Needed: 1,200 a year of a housing for two 6000 bearings (10 x 26 x 8 mm), which carry the countershaft of a belt drive in a robot's arm and also set the belt's tension.

Datum: the arm's underside on the countershaft's axis, z up, x toward the driven pulley. The arm's floor is 6.5 mm thick, with an opening 31.5 mm wide and, along x, 34.5 long, its middle at x 0.5. M4 threads in it lie at y ±23, and a 4 mm dowel at x −23 stands 5 mm below it.

The main belt pulls with 314 N along x at z 34.5; another pulls back with about 84 N at z 23.5. The shaft must move 2 mm toward the driven pulley to fit the belt, and 1 mm the other way to tighten it.

A pulley turns above. It leaves a space 39 mm across up to z 24.5, and beyond that everything below z 20. Only its hub, 13.6 mm across, comes down to z 22, onto the upper bearing's inner ring. Under the arm, where x is below −6, there is 7.5 mm of depth.

The belts act above the bearings, so the upper one should stand high. With its middle at z 18 and the lower one's at z 1, it carries (314 × 33.5 − 84 × 22.5) / 17 = about 510 N.

The body is a 31 mm tube up to z 23.5, 1 mm short of the pulley. A lip at the top and a circlip groove at the bottom keep the bearings in. Their 26 mm seat and the groove are turned in one chucking, so both bearings line up. The wall is 2.5 mm. 6061-T6 turns easily and is strong enough here.

The flange lies under the arm, 64 mm across and 6 thick, with a flat on the side of the driven pulley. Three slots give the 3 mm of travel: two for the M4 screws, one round the dowel. An M3 jack screw enters from the rim and bears on the dowel, which draws the holder back and tightens the belt; then the M4 screws lock it.

The model, in FreeCAD:

```python
"""Countershaft holder. The countershaft's bearing holder. Its flange lies under the arm; a screw in it bears on a dowel and draws the main belt tight."""

import FreeCAD as App
import Part
from FreeCAD import Vector

CLEAR = {3: 3.4, 4: 4.5, 5: 5.5, 6: 6.6, 8: 9}
PRESS = 0.02  # half of it is the play of the bearings' outer rings in their seat
LEAD_IN = 0.5
DOWEL_D = 4
BEARING = (10, 26, 8)  # 6000, rated 4.75 kN; the belts put 510 N on the upper one: 800 million turns, 11,500 hours at the countershaft's top speed of 1,150 rpm and 35,000 at a third of it
HOLDER_D, HOLDER_FLANGE_D, HOLDER_FLAT, HOLDER_T, HOLDER_PITCH, HOLDER_TOP, HOLDER_LIP, HOLDER_LIP_D = 31, 64, 17, 6, 46, 23.5, 1.5, 23
HOLDER_SLACK, HOLDER_TAKE_UP, JACK_X, JACK_L = 2, 1, -23, 8  # the holder's travel toward the driven pulley and away from it; the dowel on which its jack screw bears
CIRCLIP_Z = -4.2
CIRCLIP_GROOVE = (27.2, 1.3)


def moved(points, by):
    return [(x + by[0], y + by[1]) for x, y in points]


HOLDER_SCREWS = [(0, s * HOLDER_PITCH / 2) for s in (-1, 1)]
HOLDER_TRAVEL, HOLDER_MIDDLE = HOLDER_SLACK + HOLDER_TAKE_UP, (HOLDER_SLACK - HOLDER_TAKE_UP) / 2
HOLDER_SLOTS = moved(HOLDER_SCREWS + [(JACK_X, 0)], (-HOLDER_MIDDLE, 0))


def turned(*profile):
    """A body of revolution about z through points (radius, z)."""
    points = [Vector(r, 0, z) for r, z in profile]
    face = Part.Face(Part.makePolygon(points + points[:1]))
    return face.revolve(Vector(0, 0, 0), Vector(0, 0, 1), 360)


def slot(x, y, travel, d):
    """A slot along x through the flange."""
    a, r, z = travel / 2, d / 2, -HOLDER_T
    p1, p2 = Vector(x - a, y - r, z), Vector(x + a, y - r, z)
    p3, p4 = Vector(x + a, y + r, z), Vector(x - a, y + r, z)
    wire = Part.Wire([
        Part.LineSegment(p1, p2).toShape(),
        Part.Arc(p2, Vector(x + a + r, y, z), p3).toShape(),
        Part.LineSegment(p3, p4).toShape(),
        Part.Arc(p4, Vector(x - a - r, y, z), p1).toShape(),
    ])
    return Part.Face(wire).extrude(Vector(0, 0, HOLDER_T))


HOLDER_BORE = BEARING[1] + PRESS / 2  # H7: the outer rings slide in, and float between the lip and the circlip
JACK = Vector(JACK_X - DOWEL_D / 2 - JACK_L, 0, -HOLDER_T / 2)  # the jack screw in the holder


def holder_profile():
    r, flange, hole, (groove, width), lip = HOLDER_D / 2, HOLDER_FLANGE_D / 2, HOLDER_BORE / 2, CIRCLIP_GROOVE, HOLDER_TOP - HOLDER_LIP
    return [(hole + LEAD_IN, -HOLDER_T), (flange - LEAD_IN, -HOLDER_T), (flange, LEAD_IN - HOLDER_T), (flange, 0), (r, 0), (r, HOLDER_TOP - LEAD_IN), (r - LEAD_IN, HOLDER_TOP), (HOLDER_LIP_D / 2, HOLDER_TOP),
            (HOLDER_LIP_D / 2, lip), (hole, lip), (hole, CIRCLIP_Z + width), (groove / 2, CIRCLIP_Z + width), (groove / 2, CIRCLIP_Z), (hole, CIRCLIP_Z), (hole, LEAD_IN - HOLDER_T)]


holder = turned(*holder_profile())
holder = holder.cut(Part.makeBox(HOLDER_FLANGE_D, 2 * HOLDER_FLANGE_D, 4 * HOLDER_T, Vector(HOLDER_FLAT, -HOLDER_FLANGE_D, -2 * HOLDER_T)))
for x, y in HOLDER_SLOTS:
    holder = holder.cut(slot(x, y, HOLDER_TRAVEL, CLEAR[4]))
holder = holder.cut(Part.makeCylinder(3 / 2, JACK_L, JACK, Vector(1, 0, 0)))

result = holder
Part.show(result)
```
